On each side of a robot waiter's round head, an ear covers the seam between the two shell halves and clamps both to a bracket inside. It sits on a flat 65 mm across, made of two halves that each fall away from the seam by 1.3 degrees; the shell is 2.5 mm thick, the bracket's face lies 3.1 mm below the seat, and M4 threads wait in nuts at its back, starting 5.2 mm below the seat, 13 mm to either side of the seam. The head weighs about 1 kg and may be pushed with some 103 N before the loaded robot tips, the ear may stand out by up to 15 mm, and 400 are needed a year, painted, for indoor use.

This is both trim and clamp: its two screws, 26 mm apart, each hold one half of the shell against the bracket. It is sintered in PA12, as 400 small parts a year with bosses inside don't justify a mould.

The disc is 64 mm across, just inside the 65 mm flat, and 11 mm high. Its side tapers and its outer edge is rounded to 5 mm. The underside follows the seat's shallow roof shape, falling 1.3 degrees each way from the seam; a plain flat face would touch only along the seam and rock.

Inside, the ear is hollow, with a 3 mm face and a wall that thins from 4 mm at the foot to about 2 mm at the rounded edge, which saves powder. Two 13 mm bosses carry the clamping force straight to the shell. Each is counterbored 9 mm wide and 8.5 mm deep, so the screw heads disappear and 2.8 mm of nylon stays under them.

CAD program (FreeCAD, mm):

```python
"""Ear."""

import math
import FreeCAD as App
import Part
from FreeCAD import Vector

LEFT = 1
RIGHT = -1
SIDES = (LEFT, RIGHT)
CLEAR = {3: 3.4, 4: 4.5, 5: 5.5, 6: 6.6, 8: 9}  # clearance holes, ISO 273 medium
WALL = 2.5
EAR_D = 64
EAR_H = 11
EAR_SCREWS = 26
EAR_DRAFT = 1.3


def mirrored(half):
    return [*half, *((-x, y) for x, y in half[::-1] if x)]


screws = [(s * EAR_SCREWS / 2, 0) for s in SIDES]
ear = Part.makeCone(EAR_D / 2, EAR_D / 2 - 2, EAR_H + 1, Vector(0, 0, -1))
ear = ear.makeFillet(5, [e for e in ear.Edges if e.CenterOfMass.z > EAR_H - 0.1])
ear = ear.cut(Part.makeCylinder(EAR_D / 2 - 4, EAR_H - 2, Vector(0, 0, -1)))
posts = [Part.makeCylinder(6.5, EAR_H, Vector(x, y, -1)) for x, y in screws]
ear = ear.fuse(posts).removeSplitter()

# the ridge of its seat
ridge = mirrored([(0, 0), (EAR_D, -EAR_D * math.tan(math.radians(EAR_DRAFT))), (EAR_D, -5)])
points = [Vector(x, -EAR_D, z) for x, z in ridge]
seat = Part.Face(Part.makePolygon(points + points[:1])).extrude(Vector(0, 2 * EAR_D, 0))
ear = ear.cut(seat)

for x, y in screws:
    ear = ear.cut(Part.makeCylinder(CLEAR[4] / 2, EAR_H + 1, Vector(x, y, -1)))
    ear = ear.cut(Part.makeCylinder(4.5, EAR_H - WALL, Vector(x, y, WALL)))

result = ear
Part.show(result)
```
